Two joints of the robot arm drive their strain wave gear through a 5M toothed belt, 9 mm wide, at 1:1. Design one pulley for both gear inputs; the motor pulleys will copy your tooth count. Shaft distances are 60 and 145 mm.

The gear's hollow input shaft ends in a collar 42 mm in diameter with a 29 mm bore and six M3 threads, 4.5 deep, on a 35.5 circle. The gear's cover lies 6 mm behind the shaft's end. The belt's middle runs 4.5 mm beyond that end. In one joint a cable tube that doesn't spin, 27.8 across, passes right through, and the belt must go on from the free end.

Torque peaks at 2.8 N m, speed at 4,800 rpm. We need 4,000 a year.

Tooth count follows from the 42 mm collar, which the pulley slips over to centre itself. With 34 teeth, 3.3 mm of metal is left between groove bottoms and collar; 32 teeth would leave 1.7.

The recess over the collar is 3 mm deep, so the pulley stays 3 mm off the gear's cover. A 6 mm web with a 29 mm bore lets the cable tube through. M3 x 10 screws reach 4 mm into the shaft, and their heads sink into a 4 mm recess on the free side.

The teeth are 11.5 mm wide for the 9 mm belt. There is one flange, on the gear's side, so the belt can slide on from the other.

The belt pulls with only 2.8 / 0.027 = 104 N, so 6061 is enough. The body is turned and the grooves are milled.

The model, in CadQuery:

```python
"""Size 25 pulley."""

import math
import cadquery as cq

LEAD = 0.5
FLANGE_LEAD = 0.4
CLEAR = 3.4

HUB, HUB_CIRCLE, BORE = 42, 35.5, 29
TEETH = 34
BELT_PITCH = 5
PITCH_LINE = 0.57
GROOVE_R, GROOVE_DEPTH, GROOVE_FLARE, GROOVE_TIP = 1.6, 2.2, 8, 0.5
FLANGE_OVER = 4.5
RECESS, WEB, TOP, FLANGE = 3, 6, 10, 1.5  # from the input shaft's end


def tip_radius(teeth):
    return round(teeth * BELT_PITCH / (2 * math.pi) - PITCH_LINE, 2)


def groove_flank(teeth):
    """Half a groove on the x axis: its bottom, both ends of its flared flank, and the middle and end of its rounded tip."""
    outer, flare = tip_radius(teeth), math.radians(GROOVE_FLARE)
    centre = cq.Vector(outer - GROOVE_DEPTH + GROOVE_R, 0)
    along = cq.Vector(math.cos(flare), math.sin(flare))
    across = cq.Vector(-math.sin(flare), math.cos(flare))
    start = centre + across * (GROOVE_R + GROOVE_TIP)
    tip = start + along * (math.sqrt((outer - GROOVE_TIP) ** 2 - start.cross(along).Length ** 2) - start.dot(along))
    ways = (across * -1, (tip.normalized() - across).normalized(), tip.normalized())
    points = [centre - cq.Vector(GROOVE_R, 0), centre + across * GROOVE_R, *[tip + way * GROOVE_TIP for way in ways]]
    return [(p.x, p.y) for p in points]


def make_grooves(teeth, start, end):
    bottom, *upper = groove_flank(teeth)
    lower = [(x, -y) for x, y in upper]
    groove = (
        cq.Workplane("XY", origin=(0, 0, start))
        .moveTo(*lower[0])
        .threePointArc(bottom, upper[0])
        .lineTo(*upper[1])
        .threePointArc(upper[2], upper[3])
        .lineTo(upper[3][0] * 1.1, upper[3][1] * 1.1)
        .lineTo(lower[3][0] * 1.1, lower[3][1] * 1.1)
        .lineTo(*lower[3])
        .threePointArc(lower[2], lower[1])
        .close()
        .extrude(end - start)
        .val()
    )
    return cq.Workplane("XY").polarArray(0, 0, 360, teeth).eachpoint(lambda place: groove.moved(place))


def pulley_profile():
    """The chamfered lathe profile as (radius, z)."""
    outer, hub, bore = tip_radius(TEETH), HUB / 2, BORE / 2
    rim = outer + FLANGE_OVER / 2
    bottom, shoulder = -RECESS, FLANGE - RECESS
    return [
        (hub + LEAD, bottom),
        (rim - FLANGE_LEAD, bottom),
        (rim, bottom + FLANGE_LEAD),
        (rim, shoulder - FLANGE_LEAD),
        (rim - FLANGE_LEAD, shoulder),
        (outer, shoulder),
        (outer, TOP - LEAD),
        (outer - LEAD, TOP),
        (hub + LEAD, TOP),
        (hub, TOP - LEAD),
        (hub, WEB),
        (bore + LEAD, WEB),
        (bore, WEB - LEAD),
        (bore, LEAD),
        (bore + LEAD, 0),
        (hub, 0),
        (hub, bottom + LEAD),
    ]


def make_size_25_pulley():
    pulley = cq.Workplane("XZ").polyline(pulley_profile()).close().revolve(360, (0, 0, 0), (0, 1, 0))
    holes = cq.Workplane("XY").polarArray(HUB_CIRCLE / 2, 0, 360, 6).circle(CLEAR / 2).extrude(WEB)
    return pulley.cut(holes).cut(make_grooves(TEETH, FLANGE - RECESS, TOP))


result = make_size_25_pulley()
```
